At each top corner of a machine's cover frame, a sheet pillar needs a firm seat, and at two corners a monitor arm is screwed down with it. Design that seat; it becomes part of the welded frame.

It goes on top of a 40 mm square steel tube, near its end. Measure from the tube's outer side face. The pillar's 1.5 mm top sheet must lie 20 mm above the tube, and nothing may stand out past the outer face. Its two M5 screws come from above, 28.5 and 108.5 mm in from that face, both 20 mm from the tube's end. The same 12 mm long screw must serve with and without the monitor arm's 4 mm foot.

Allow 185 N down, in line with the inner screw but 140 mm in front of it, beyond the tube's end: monitor, arm and a leaning hand. Indoors. 600 a year.

A piece of flat steel bar, 136 x 40 x 20 mm, sawn to length with two tapped holes. The 20 mm is the height asked for, and 40 mm of width brings it flush with the tube's end.

It starts 0.5 mm inside the tube's outer face and reaches 28 mm past the inner screw. That screw hangs 68.5 mm beyond the tube: 185 x 68.5 = 12.7 N m on a section of 2,667 mm³, or about 5 MPa. The load also twists the bar: 185 x 140 = 25.9 N m, or 6.6 MPa in shear. Together that is about 12 MPa, where S235 of this thickness yields at 225. The arm tips on the bar's front edge, 20 mm from the screw, and pulls at it with 185 x 120 / 20 = 1,110 N, or 78 MPa in an M5.

Solid bar is heavier than tube but gives real threads. They are 13 mm deep. The screw goes in 6.5 mm under a monitor arm and 10.5 mm without one, so it never bottoms. A 4 mm tube wall would give it only five turns. S235 welds readily to the frame.

The part in OpenSCAD (millimetres):

```openscad
/* Stub. The origin is the middle of the bar, x runs along it and z is up; the tube's outer face is at x = 68.5 and its top at z = -10. */

$fn = 96;

DRILL_POINT = 140;
THREAD = [0.8, 4.2];  // M5: pitch, tap drill
TUBE = 40;
FLAT_TUBE = 20;
STUB_PITCH = 80;
STUB_LONG = 136;
eps = 0.01;

// A hole down from z = 0, wider along its thread.
module drilling(d, depth, thread, thread_depth) {
    rotate_extrude()
        polygon([
            [0, eps],
            [0, -depth - d / 2 / tan(DRILL_POINT / 2)],
            [d / 2, -depth],
            [d / 2, -thread_depth],
            [thread / 2, -thread_depth],
            [thread / 2, eps]
        ]);
}

// Blind threads, drilled two pitches deeper.
module tapped(m, depth) {
    drilling(THREAD[1], depth + 2 * THREAD[0], m, depth);
}

difference() {
    cube([STUB_LONG, TUBE, FLAT_TUBE], center = true);
    for (x = [-STUB_PITCH / 2, STUB_PITCH / 2])
        translate([x, 0, FLAT_TUBE / 2])
            tapped(5, 13);
}
```
